A motor in a dry box drives a pump in the pool water below it. Design the plug that closes the box's floor round the shaft.

Heights run up from the face that touches the water.
- Floor bore: about 42.2 mm, ending at 8.3 mm in a flat top. Sealed with an O-ring of 39 × 2 mm.
- Shaft: 5 mm, 3,200 rpm, both ways. Two lip seals of 5 × 15 × 6 mm with grease between them. The shaft must run central to them within 0.05 mm.
- Motor: face at 15.3 mm, with a 13 mm centring pilot 3 mm long below it.
- Motor plate: underside at 13.3 mm, with a 15.5 mm hole. Two screw heads hang 2.4 mm below it, 5.6 mm wide, 12.5 mm off the axis.
- Two heat pads, 11 × 24 × 3.2 mm and 3 W/m K, lie under the plate, centred 15 mm from the axis. They should be squeezed by about an eighth and pass 9 W into the water.

Outside pressure reaches 0.3 bar, in chlorinated water. 30,000 a year.

The part must seal, centre the shaft and carry heat, so plastic is out. I turn it from aluminium 6061 and anodise it against the pool water.

The 15 mm seat for both seals and the 13.06 mm bore for the motor's pilot are cut in one chucking. They share an axis, which keeps the shaft central to the lips. The seats open toward the water, so pressure pushes the seals home.

The plug is 42 mm across. Its groove squeezes the O-ring by about a fifth. A 48 mm flange, 2.2 mm thick, rests on the floor's flat top and leaves 2.8 mm for the 3.2 mm pads. At 3 W/m K the two pads add 0.0028 / (3 × 0.000528) = 1.8 K/W, or 16 K at 9 W.

The neck is 18 mm wide and passes the screw heads by 0.7 mm. It ends in a shoulder 0.3 mm under the plate. A 15 mm nose enters the plate's hole and ends 0.1 mm under the motor's face. Water at 0.3 bar lifts the plug with 42 N. The nose then meets the motor's face before the shoulder can reach the plate, and the two screws that hold the motor to the plate take 21 N each, which is little for them.

The part in CadQuery (millimetres):

```python
"""Seal carrier. z counts from the pool's floor, so the face that touches the water, the brief's zero, lies at SEAL_Z."""

import cadquery as cq

PLAY = 0.3
LEAD_IN = 0.5
SEAL = (5, 15, 6)
SEAL_Z = 100.2
MOTOR_Z = 115.5
MOTOR_PILOT = 13
PLUG_D, PLUG_TOP, PLUG_FLANGE, PLUG_NECK, PLUG_NOSE = 42, 108.5, (48, 2.2), 18, 15
PLUG_RING = (39, 2)
PLUG_GROOVE = (103.2, 105.9)
PLATE = (82, 36, 2)
PAD_Z = PLUG_TOP + PLUG_FLANGE[1]


def carrier_outside():
    """The seal carrier from its wet face up to its nose, in r and z, without its groove."""
    r, flange, neck, nose = PLUG_D / 2, PLUG_FLANGE[0] / 2, PLUG_NECK / 2, PLUG_NOSE / 2
    shoulder, top = MOTOR_Z - PLATE[2] - PLAY, MOTOR_Z - 0.1
    return [(r - LEAD_IN, SEAL_Z), (r, SEAL_Z + LEAD_IN), (r, PLUG_TOP), (flange, PLUG_TOP), (flange, PAD_Z), (neck, PAD_Z), (neck, shoulder),
            (nose, shoulder), (nose, top - 0.3), (nose - 0.3, top)]


def carrier_bore():
    """From the wet face up: the seat of two DIN 3760 seals, which the water presses home, and that of a 545 motor's pilot."""
    seat, pilot, floor, top = SEAL[1] / 2, MOTOR_PILOT / 2 + 0.03, SEAL_Z + 2 * SEAL[2], MOTOR_Z - 0.1
    return [(seat + LEAD_IN, SEAL_Z), (seat, SEAL_Z + 1), (seat, floor), (pilot, floor), (pilot, top - 0.3), (pilot + 0.3, top)]


groove = (
    cq.Workplane("XY", origin=(0, 0, PLUG_GROOVE[0]))
    .circle(PLUG_FLANGE[0] / 2)
    .circle(PLUG_RING[0] / 2)
    .extrude(PLUG_GROOVE[1] - PLUG_GROOVE[0])
)

carrier = (
    cq.Workplane("XZ")
    .polyline(carrier_outside() + carrier_bore()[::-1])
    .close()
    .revolve(360, (0, 0, 0), (0, 1, 0))
    .cut(groove)
)

result = carrier
```
